- Ring frame near each end of an underwater vehicle; one shape for bow and stern. 100 a year.
- Datum: x from the centre plane, z from the ground.
- Hull: 130 mm tube, axis z 145. Four M6 rods round it at radius 77, at 45°, clamp the frame hard.
- Spine above: seat at z 219, M5 screws at x ±41; the tether pulls up 250 N here.
- Upright thrusters: M3 at x ±126.5 and ±145.5, z 162; pads from z 147 to 176; 45 N, 50 mm off the face.
- Level thrusters' brackets: M4 at z 184, x ±155.5 and ±175.5 (bow) or ±145.5 and ±165.5 (stern); 45 N, level at z 118 and at 45° to the frame, 36 mm off its face.
- Lamps: M4 at x ±83, ±97, z 182. Stern floats: ±97, ±122.
- Let pass: batteries with 66 mm rings at x ±72, z 49; cables, 22 mm, at x ±90, z 102.
- Sea water.

One outline for both ends halves the number of different frames. The two bracket patterns merge into a row of four 5.5 mm holes at 10 mm pitch on each side.

HDPE sheet, 12 mm thick, is routed: it floats, doesn't corrode and needs no coating. It creeps under a clamp, so each rod has a 10 mm hole with a recess for a metal bush. For the spine, cross holes of 9.9 mm take barrel nuts. A pull of 250 N then bears on about 92 mm² at each nut, 1.4 MPa, instead of on plastic threads.

The arms back the thrusters' pads over their full height. A level thruster pushes at 45°: 32 N across the sheet, and 32 N along it, 36 mm off its face. The worst section is 47 mm high and 33 mm inboard of the load, which acts 36 + 6 = 42 mm off the sheet's middle: 32 × (33 + 42)/1128 = 2.1 MPa. As the load lies below the arm, it adds about 1 MPa of twist. The upright thruster twists the same arm by 45 × (50 + 6) = 2520 N mm, up to 1.3 MPa more. HDPE yields above 20 MPa, so the arm holds. The hull's hole has 0.25 mm a side and a lead-in. The lower edge is arched to clear the batteries' rings by 1 mm.

The part in CadQuery (millimetres):

```python
"""End frame, drawn flat: x is the brief's x, y is the brief's z (height above the ground), and z runs through the sheet from its aft face."""

import math
import cadquery as cq

AXIS_Z = 145  # the pressure hull's axis
WELL_X = 136
GUARD_Z = 202
VECTOR_U, VECTOR_V, VECTOR_Z = 277, 83, 118  # vectored thrusters at 45 degrees: axis and rim, from the middle
STERN_INSET = 10  # the stern pair stands further inboard
LAMP_X = 90
PAD_X = 50
PAD_Z = -40
PAD_PITCH = 19
PAD_HEEL = 15
HULL_R = 65
ROD_R = 77
ROD_ANGLES = (45, 135, 225, 315)
FRAME_T = 12
FRAME_TOP = 219
LOOM_X, LOOM_Z, LOOM_D = 90, 102, 22  # way for the cables that run aft; a 15 mm plug passes beside the others
FRAME_BUSH_D, FRAME_BUSH_FLANGE = 10, (16, 2)  # bushes carry the rods' clamp through the frames and set their pitch
HULL_LEAD_IN, FRAME_PLAY = 1.5, 0.25
DOWEL_D, DOWEL_DEPTH, DOWEL_BOLT = 10, 11, (6, 18)  # cross dowels (barrel nuts) take the spine's screws; the screw's hole and its depth
SPINE_SCREW_X = 41
BRACKET_HOLES = (10, 16)
LAMP_FOOT = (7, 182)
STERN_FLOAT_SCREWS = [(LAMP_X + LAMP_FOOT[0], LAMP_FOOT[1]), (122, LAMP_FOOT[1])]
BATTERY_X = 72
BATTERY_Z = 49
STOP_R = 33
sin = lambda a: math.sin(math.radians(a))
cos = lambda a: math.cos(math.radians(a))
tan = lambda a: math.tan(math.radians(a))
CLEAR = {2: 2.4, 2.5: 2.8, 3: 3.4, 4: 4.5, 5: 5.5, 6: 6.6}
TEE_NUT = {4: (5.5, 7, 15, 1), 6: (8, 7.5, 19, 1.5)}  # barrel and its length, flange and its thickness
BRACKET_X = (VECTOR_U - VECTOR_V - PAD_Z) * cos(45)
BRACKET_Z = VECTOR_Z + PAD_X


def polar(r, angle, centre=(0, 0)):
    return centre[0] + r * cos(angle), centre[1] + r * sin(angle)


def ring(r, angles, centre=(0, 0)):
    return [polar(r, a, centre) for a in angles]


def mirrored(points):
    return points + [(-p[0], *p[1:]) for p in points]


def both_ways(points):
    """A symmetric outline from its right half."""
    return points + [(-p[0], *p[1:]) for p in points[::-1] if p[0]]


def plate(points, thickness):
    """A sheet through corners (x, y); a third number rounds a corner."""
    body = cq.Workplane("XY").polyline([p[:2] for p in points]).close().extrude(thickness)
    for x, y, size in (p for p in points if len(p) == 3):
        body = body.edges(cq.selectors.NearestToPointSelector((x, y, thickness / 2))).fillet(size)
    return body


def pointed(x, y, z, d, depth):
    """A blind hole drilled down along y, with the drill's point."""
    return (
        cq.Workplane("XY", origin=(x, y, z))
        .polyline([(0, 0), (d / 2, 0), (d / 2, -depth), (0, -depth - d / 2 / tan(59))])
        .close()
        .revolve(360, (0, 0, 0), (0, 1, 0))
    )


RODS = ring(ROD_R, ROD_ANGLES, (0, AXIS_Z))
VERTICAL_SCREWS = mirrored([(WELL_X + s * PAD_PITCH / 2, GUARD_Z + PAD_Z) for s in (1, -1)])
BRACKET_SCREWS = mirrored([(BRACKET_X - inset + s * BRACKET_HOLES[0], BRACKET_Z + BRACKET_HOLES[1]) for inset in (0, STERN_INSET) for s in (1, -1)])
LAMP_FEET = mirrored([(LAMP_X + s * LAMP_FOOT[0], LAMP_FOOT[1]) for s in (1, -1)])
END_FRAME_THREADS = LAMP_FEET + mirrored(STERN_FLOAT_SCREWS[1:])  # one frame serves bow and stern
BATTERY_HOLES = mirrored([(BATTERY_X, BATTERY_Z)])
SPINE_DOWELS = mirrored([(SPINE_SCREW_X, FRAME_TOP - DOWEL_DEPTH)])
DOWEL_HOLE_D = DOWEL_D - 0.1
FRAME_BUSH_RECESS_D = FRAME_BUSH_FLANGE[0] + 0.5

# Its arms back the whole of a vertical thruster's lugs.
heel = GUARD_Z + PAD_Z - PAD_HEEL - 2
half = [(30, 56, 40), (60, 76), (106, 76, 5), (106, 118, 12), (132, heel, 6), (152, heel, 4), (160, 152, 6), (185, 152, 6), (185, 192, 4), (95, 192, 12), (60, FRAME_TOP, 12)]
frame = plate(both_ways(half), FRAME_T)

# Openings for the hull, with its lead-in, and the cables, and room for the batteries. The face at z = FRAME_T looks forward.
hull_d = 2 * (HULL_R + FRAME_PLAY)
frame = (
    frame.faces(">Z").workplane(origin=(0, 0, 0))
    .pushPoints([(0, AXIS_Z)]).cskHole(hull_d, hull_d + 2 * HULL_LEAD_IN, 90)
    .pushPoints(mirrored([(LOOM_X, LOOM_Z)])).hole(LOOM_D)
    .pushPoints(BATTERY_HOLES).hole(2 * STOP_R + 2)
)

# The bushes' seats, and the cross dowels' holes
frame = (
    frame.faces(">Z").workplane(origin=(0, 0, 0))
    .pushPoints(RODS).cboreHole(FRAME_BUSH_D, FRAME_BUSH_RECESS_D, FRAME_BUSH_FLANGE[1])
    .pushPoints(SPINE_DOWELS).hole(DOWEL_HOLE_D)
)
for x, _ in SPINE_DOWELS:
    frame = frame.cut(pointed(x, FRAME_TOP, FRAME_T / 2, *DOWEL_BOLT))

result = (
    frame.faces(">Z").workplane(origin=(0, 0, 0))
    .pushPoints(VERTICAL_SCREWS).hole(CLEAR[3])
    .pushPoints(BRACKET_SCREWS).hole(TEE_NUT[4][0])
    .pushPoints(END_FRAME_THREADS).hole(4)
)
```
